- Side wall of a shaken screen box, on the side where media leaves. Datum: discharge end, floor, box centre.
- Box: 1,300 mm long, outer face at 268 mm, 210 to 588 mm high. The parts chute needs a side 113 mm further forward.
- Deck: edge at 257 mm; support at 453 mm height, before a 4 mm lining.
- Five M10 clamp screws press down on the deck's edge from above, 248 mm out, at 95, 355, 615, 910 and 1,205 mm; 1.3 kN each, 2.5 kN when turned hard. Two 6 mm gussets, 40 mm before and behind each screw, are welded in under the flange and to the wall.
- Lifting bridge: two M8 bolts, 248 mm out, at 748 and 782 mm.
- Gate: 28 mm pivot boss at 21 mm, 559 mm high; its top reaches 576 mm.
- Feed tray: side at 240 mm, from 1,278 mm rearward.
- Media opening: 20 to 210 mm along, 272 to 346 mm high.
- Motor: 2 kN at 24 Hz, 97 mm outside the wall, on a seat 210 mm long. A 42.4 mm cross tube at 737 mm, 387.5 mm high, takes its moment.
- Motor cord clip: M5 at 848 mm, 238 mm high.
- 60 a year.

One 3 mm S235 sheet, laser cut and folded seven times, does the work of wall, deck ledge and clamp flange. At 60 a year, folding needs no press tool.

A waist folded 23 mm inward makes the ledge. The clamp screws press 4.5 mm from the middle of the waist's upright, so the ledge hardly bends. Above, a 45 mm flange with an 18 mm lip takes the screws' weld nuts. Alone it would bend up: a hard-turned screw, 17 mm from the wall, gives 2,500 x 17 / (80 x 3² / 6) = 354 N/mm² on an 80 mm strip. The gussets beside each screw therefore tie it to the wall.

The sheet cannot carry the motor. Half its moment on a 210 mm strip gives 97,000 / (210 x 3² / 6) = 308 N/mm², above yield. A 42.8 mm hole therefore lets the cross tube through.

The upper wall runs on 113 mm as the chute's side, without a seam. The lip is left off for the first 50 mm, where the gate would strike it, and the flange is trimmed at the rear for the tray.

The media opening cuts through the waist's lower shelf. A relief parts the short fold ahead of it and is welded shut.

CAD program (CadQuery, mm):

```python
"""Near wall."""

import math
import cadquery as cq


def tan(degrees):
    return math.tan(math.radians(degrees))


SHEET, BEND = 3, 3  # sheet of the box, and its inner bend radius
CLEAR = {4: 4.5, 5: 5.5, 6: 6.6, 8: 9, 10: 11, 12: 13}  # clearance holes
WELD_NUT_HOLE = {8: 10.5, 10: 12.5}
BOX_X, BOX_LENGTH, BOX_LOW, BOX_TOP = 268, 1300, 210, 588
INNER_X = BOX_X - SHEET
WAIST_X, WAIST_LOW, WAIST_TOP = 245, 325, 450  # the inward fold that carries the deck
TOP_FLANGE, LIP, LIP_START, LOW_FLANGE = 45, 18, 50, 25
PAN_Z = 272
TUBE_HOLE_D = 42.8
TUBE_Z = (WAIST_LOW + WAIST_TOP) / 2
CHUTE_REACH, CHUTE_SLOPE, CHEEK_NOSE_Z, CHEEK_RADIUS = 113, 12, 505, 30
CHUTE_ROOT_Z = WAIST_TOP + SHEET + BEND
OUTLET_FROM, OUTLET_TO, OUTLET_TOP = 20, 210, 346
TRAY_X = 240
TRAY_FROM = 1278
KNOB_X, KNOB_YS = 248, (95, 355, 615, 910, 1205)
BRIDGE_Y = 765
BRIDGE_BOLT_PITCH = 34
PIVOT_Y = 21
PIVOT_Z = 559
BOSS_D = 28
MOTOR_Y, MOTOR_Z, MOTOR_TILT = 745, 378, 40
TUBE_Y = MOTOR_Y - (TUBE_Z - MOTOR_Z) * tan(MOTOR_TILT)  # the tube crosses the motors' line of force
CLIP_REACH = 13
SKIRT_CLIP_Y, SKIRT_CLIP_Z = 835, 238


def block(xs, ys, zs):
    """A box between two values on each axis."""
    size = [abs(b - a) for a, b in (xs, ys, zs)]
    return cq.Workplane("XY").box(*size, centered=False).translate((min(xs), min(ys), min(zs)))


def round_bends(sheet, corners, radius):
    """Round the lengthwise edges that pass through the corners (x, z)."""
    edges = sheet.edges("|Y").filter(
        lambda e: any(math.hypot(e.Center().x - x, e.Center().z - z) < 0.01 for x, z in corners)
    )
    return edges.fillet(radius)


def wall_holes(x, points, diameter):
    """Cutters through the sheet whose outer face is at x, at points (y, z)."""
    return cq.Workplane("YZ", origin=(x, 0, 0)).pushPoints(points).circle(diameter / 2).extrude(SHEET)


def top_holes(points, diameter):
    """Cutters through the top flange, at points (x, y)."""
    return cq.Workplane("XY", origin=(0, 0, BOX_TOP)).pushPoints(points).circle(diameter / 2).extrude(-SHEET)


def chute_z(y):
    """Height of the underside of the parts chute."""
    return CHUTE_ROOT_Z + y * tan(CHUTE_SLOPE)


# The folded sheet
lip_x = BOX_X - TOP_FLANGE
outside = [
    (-(BOX_X - LOW_FLANGE), BOX_LOW),
    (-BOX_X, BOX_LOW),
    (-BOX_X, WAIST_LOW),
    (-WAIST_X, WAIST_LOW),
    (-WAIST_X, WAIST_TOP),
    (-BOX_X, WAIST_TOP),
    (-BOX_X, BOX_TOP),
    (-lip_x, BOX_TOP),
    (-lip_x, BOX_TOP - LIP),
]
inside = [
    (-(BOX_X - LOW_FLANGE), BOX_LOW + SHEET),
    (-INNER_X, BOX_LOW + SHEET),
    (-INNER_X, WAIST_LOW - SHEET),
    (-(WAIST_X - SHEET), WAIST_LOW - SHEET),
    (-(WAIST_X - SHEET), WAIST_TOP + SHEET),
    (-INNER_X, WAIST_TOP + SHEET),
    (-INNER_X, BOX_TOP - SHEET),
    (-(lip_x + SHEET), BOX_TOP - SHEET),
    (-(lip_x + SHEET), BOX_TOP - LIP),
]
wall = cq.Workplane("XZ").polyline(outside + inside[::-1]).close().extrude(-BOX_LENGTH)
wall = round_bends(wall, outside[1:3] + inside[3:5] + outside[5:8], BEND + SHEET)
wall = round_bends(wall, inside[1:3] + outside[3:5] + inside[5:8], BEND)

# The side of the parts chute
cheek = (
    cq.Workplane("YZ", origin=(-BOX_X, 0, 0))
    .polyline([
        (0, BOX_TOP - SHEET - BEND),
        (-CHUTE_REACH, CHEEK_NOSE_Z),
        (-CHUTE_REACH, chute_z(-CHUTE_REACH)),
        (0, chute_z(0)),
    ])
    .close()
    .extrude(SHEET)
    .edges("|X")
    .edges(cq.selectors.NearestToPointSelector((-BOX_X + SHEET / 2, -CHUTE_REACH, CHEEK_NOSE_Z)))
    .fillet(CHEEK_RADIUS)
)
wall = wall.union(cheek)

wall = wall.cut(block((-(lip_x + SHEET + BEND), 0), (0, LIP_START), (BOX_TOP - LIP, BOX_TOP)))  # room for the gate
wall = wall.cut(block((-TRAY_X, 0), (TRAY_FROM, BOX_LENGTH), (BOX_TOP - LIP, BOX_TOP)))  # and for the tray

bridge_bolts = [(-KNOB_X, BRIDGE_Y + side * BRIDGE_BOLT_PITCH / 2) for side in (-1, 1)]
wall = (
    wall.cut(top_holes([(-KNOB_X, y) for y in KNOB_YS], WELD_NUT_HOLE[10]))
    .cut(top_holes(bridge_bolts, WELD_NUT_HOLE[8]))
    .cut(wall_holes(-BOX_X, [(PIVOT_Y, PIVOT_Z)], BOSS_D))
    .cut(wall_holes(-WAIST_X, [(TUBE_Y, TUBE_Z)], TUBE_HOLE_D))
    .cut(wall_holes(-BOX_X, [(SKIRT_CLIP_Y + CLIP_REACH, SKIRT_CLIP_Z)], CLEAR[5]))
)

wall = wall.cut(block((-BOX_X, 0), (OUTLET_FROM, OUTLET_TO), (PAN_Z, OUTLET_TOP)))
# A relief along the short fold ahead of the outlet, welded shut
wall = wall.cut(block((-BOX_X, BEND - INNER_X), (0, OUTLET_FROM), (WAIST_LOW - SHEET - BEND, WAIST_LOW)))

result = wall
```
